- A robot's column must turn 188° each way from its middle position before it is stopped. This loose part passes the blow from a dog on the fixed pillar to buffers on the column.
- Heights are from the pillar's shoulder. A 170 mm spigot rises 8.8 mm and carries the part.
- Dog: radius 104.5 to 115 mm, 36° wide at the shoulder, 27.8 mm high; its sides are cast and lean in 1.1° toward the top. Its inner corners are cut off at 45°, 3.5 mm along each side.
- Buffers: two radial faces, 42° each side of the point opposite the dog in the middle position, from radius 116 to 158 mm, up to 40 mm high.
- Overhead, turning with the column: a reducer case 190 mm across at 15.8 mm, widening to 222 mm at 31.8 mm.
- Free room for anything that reaches the buffers: radius 161 mm.
- Worst drive torque: 1,960 Nm. Dry, some dust.
- 400 a year.

The stop angle fixes the lug. With half a lug of h degrees, the column stops at 180 + (42 − h) − (18 + h), so 188° needs h = 8 and a 16° lug. It reaches radius 158 mm, to cover the buffer.

The body must pass inside the dog, so it ends at radius 102.5 mm, 2 mm clear. Under the reducer case there is room for a 15 mm flange. Outside the case a rim rises to 28 mm, so the lug is as high as the dog. But on sides left as cast, with their lean of 1.1°, the lug bears only on the dog's foot and stands 27.8 × tan 1.1° = 0.5 mm off at the top. So I ask the pillar's designer for 3 mm of stock on each side of the dog, milled upright to 36° down to the shoulder, in the clamping that mills the shoulder. The lug's own sides are upright to suit. The bore is 170.6 mm, which lets the ring trail freely.

At 1,960 Nm the lug puts 14.3 kN × 34.5 mm − 17.8 kN × 7.5 mm, about 360 Nm, into the ring, half each way round. On the flange alone, 15 × 17.2 mm, that is 180,000 / 740 = 240 MPa. Plain steel would leave little for a harder blow, so I use quenched and tempered 42CrMo4, with 5.5 mm fillets at the lug's roots that fit the dog's relieved corners. It is plasma-cut from plate, then milled all over to remove the hard cut edge.

CAD program (CadQuery, mm):

```python
"""Stop ring."""

import math
import cadquery as cq

TRAIL_T = 28
TRAIL_SEAT = 170
TRAIL_R = 102.5
TRAIL_PLAY = 0.6
TRAIL_RECESS, TRAIL_FLANGE = 190 + 2, 15  # its flange lies under the reducer's case, and its rim stands round it
TRAIL_LUG_R = 158
TRAIL_LUG_ARC = 16
TRAIL_ROOT = 5.5


def polar(r, angle):
    return (r * math.cos(math.radians(angle)), r * math.sin(math.radians(angle)))


lug = (
    cq.Workplane("XY")
    .lineTo(*polar(TRAIL_LUG_R, 180 - TRAIL_LUG_ARC / 2))
    .threePointArc((-TRAIL_LUG_R, 0), polar(TRAIL_LUG_R, 180 + TRAIL_LUG_ARC / 2))
    .close()
    .extrude(TRAIL_T)
)

stop_ring = (
    cq.Workplane("XY")
    .circle(TRAIL_R)
    .extrude(TRAIL_T)
    .union(lug)
    .edges("|Z")
    .edges(cq.selectors.BoxSelector((-TRAIL_R, -TRAIL_R, 0), (-TRAIL_R + 5, TRAIL_R, TRAIL_T)))
    .fillet(TRAIL_ROOT)
    .faces(">Z")
    .workplane(origin=(0, 0, 0))
    .cboreHole(TRAIL_SEAT + TRAIL_PLAY, TRAIL_RECESS, TRAIL_T - TRAIL_FLANGE)
)

result = stop_ring
```
